- A silver trim line round the nose of a toy drone, filling the gap between lower and upper body. It carries no load but the clamping of the two.
- Datum: floor under the body's centreline, z up, nose toward -y, mm.
- Below: the lower body's flat rim at z 44.7. Its outline runs straight from 29.9 off the centreline at y -33.2 to a corner 20.8 off it at y -67.2, rounded by 7.5, and on to a corner on the centreline at y -68.9, rounded by 120, which puts the tip at y -68.5.
- Above: the upper body and, ahead of y -53.5, a glued light window. Their lower edge runs from z 46.9 at the tip through 47.3 at y -53 to 49.2 at y -33.2.
- Two screw bosses, 3.6 mm wide at the rim and widening upward by 1° a side, pass through at (±19.2, -41.2).
- A lamp board 22 mm wide stands at y -56 and reaches z 51.8.
- 200,000 a year, assembled by hand.

The two body halves already close on this piece, so I let them trap it and add no screws of its own. It is moulded in ABS with its parting line on the lower rim, then sprayed silver.

The section is an angle with 1.05 mm walls: an outer skin that leans inward by 6 degrees, and a top flange that gives the window a ledge for its glue. The visible upper edge is rounded by 0.5 mm. The middle is open, which lets the lamp board stand up through it; at the board the opening is about 31 mm wide.

Trapping alone wouldn't fix its position along the nose. Two ears therefore reach inward from the flange to the screw bosses, with 3.9 mm holes that clear the bosses, about 3.7 mm wide at that height, by about 0.1 mm all round. The band drops over them during assembly and stays aligned while the body is closed.

The model, in build123d:

```python
"""Nose band."""

import math
from functools import cache
from build123d import *

WALL = 1.05
DRAFT = 1.0
BODY_SCREW = dict(d=1.7, length=5, pilot=1.35, clear=1.9, bore=3.7, boss=3.6)
RIM_Z = 44.7
BAND_RIM = [(0, -68.9, 120), (20.8, -67.2, 7.5), (29.9, -33.2, 0)]
BAND_TOP, BAND_END = [(-72, 46.8), (-53, 47.3), (-33.2, 49.2)], -33.2
NOSE_SCREW = (19.2, -41.2)


def slope(height, angle=DRAFT):
    return abs(height) * math.tan(math.radians(angle))


def both(half):
    return [*half, *[(-p[0], *p[1:]) for p in reversed(half) if p[0]]]


def oblong(x0, y0, x1, y1, r=0):
    (x0, x1), (y0, y1) = sorted((x0, x1)), sorted((y0, y1))
    return [(x0, y0, r), (x1, y0, r), (x1, y1, r), (x0, y1, r)]


def inset(outline, by):
    """The outline with its sides moved inward, by one distance or by one for each side."""
    by = by if isinstance(by, list) else [by] * len(outline)
    corners, moved = [Vector(*p[:2]) for p in outline], []
    for k, here in enumerate(corners):
        a, b = (here - corners[k - 1]).normalized(), (corners[(k + 1) % len(corners)] - here).normalized()
        turn = a.cross(b).Z
        point = here + (b * by[k - 1] - a * by[k]) / turn
        r = outline[k][2] if len(outline[k]) > 2 else 0
        moved.append((point.X, point.Y, r and max(r - math.copysign(1, turn) * by[k], 0.2)))
    return moved


def contour(outline, z=0, plane=Plane.XY):
    """The outline as a wire with its corners rounded."""
    corners, runs, edges = [Vector(*p[:2], z) for p in outline], [], []
    for k, here in enumerate(corners):
        r = outline[k][2] if len(outline[k]) > 2 else 0
        a, b = (corners[k - 1] - here).normalized(), (corners[(k + 1) % len(corners)] - here).normalized()
        half = math.radians(a.get_angle(b)) / 2
        runs.append([here + a * (r / math.tan(half)), here + (a + b).normalized() * (r / math.sin(half) - r), here + b * (r / math.tan(half))] if r else [here])
    for run, following in zip(runs, runs[1:] + runs[:1]):
        edges += [Edge.make_three_point_arc(*run)] if len(run) > 1 else []
        edges.append(Edge.make_line(run[-1], following[0]))
    return plane * Wire(edges)


def prism(outline, z0, z1, draft=0, plane=Plane.XY):
    """The outline at z0 drawn out to z1; it narrows on the way by the draft angle, or widens if that is negative."""
    if not draft:
        return Solid.extrude(Face(contour(outline, z0, plane)), plane.z_dir * (z1 - z0))
    return Solid.make_loft([contour(outline, z0, plane), contour(inset(outline, slope(z1 - z0, draft)), z1, plane)], ruled=True)


def across(profile, half=70):
    """A side profile (y, z) drawn out across the aircraft."""
    return prism(profile, -half, half, plane=Plane.YZ)


def block(x0, y0, z0, x1, y1, z1):
    return prism(oblong(x0, y0, x1, y1), z0, z1)


def post(at, d, z0, z1, draft=0, plane=Plane.XY):
    """A round post of diameter d at z0; it narrows toward z1 by the draft angle, or widens if that is negative."""
    base = Plane(plane.from_local_coords((*at, z0)), x_dir=plane.x_dir, z_dir=plane.z_dir * math.copysign(1, z1 - z0))
    return Solid.make_cone(d / 2, d / 2 - slope(z1 - z0, draft), abs(z1 - z0), base) if draft else Solid.make_cylinder(d / 2, abs(z1 - z0), base)


def pair(solid):
    return [solid, solid.mirror(Plane.YZ)]


def under_line(points, lift=0):
    return across([(points[0][0], 30), *[(y, z + lift) for y, z in points], (points[-1][0], 30)])


def band_outline(by=0):
    """The rim of the nose, carried on behind the band's ends."""
    (x0, y0, _), (x1, y1, _) = BAND_RIM[1:]
    return inset(both([*BAND_RIM[:2], (x1 + (x1 - x0) * 0.15, y1 + (y1 - y0) * 0.15, 0)]), by)


@cache
def band_form(wall=0):
    with BuildPart() as form:
        add(prism(band_outline(wall - slope(1, 6)), RIM_Z - 1, 52, 6))
        add(under_line([*BAND_TOP[:2], (2 * BAND_END - BAND_TOP[1][0], 2 * BAND_TOP[2][1] - BAND_TOP[1][1])], -wall), mode=Mode.INTERSECT)
    return form.solid()


with BuildPart() as band:
    add(band_form())
    fillet([e for e in band.edges() if e.bounding_box().min.Z > RIM_Z and e.center().Y < -35 and (abs(e.center().X) > 1 or e.center().Y < -66)], 0.5)
    add([band_form(WALL), block(-40, -80, 40, 40, 0, RIM_Z), block(-40, BAND_END - 0.05, 40, 40, 0, 60)], mode=Mode.SUBTRACT)
    # the middle is open but for two ears, which the bosses of the nose screws locate
    x, y = NOSE_SCREW
    add(prism(both([(12.5, -63.2, 4), (20.3, y - 4, 0), (x - 3.2, y - 3, 2), (x - 3.2, y + 3.2, 2), (24.6, y + 3.2, 0), (28, -30, 0)]), 40, 55), mode=Mode.SUBTRACT)
    add(pair(post(NOSE_SCREW, BODY_SCREW["boss"] + 0.3, 40, 55)), mode=Mode.SUBTRACT)

result = band.part
```
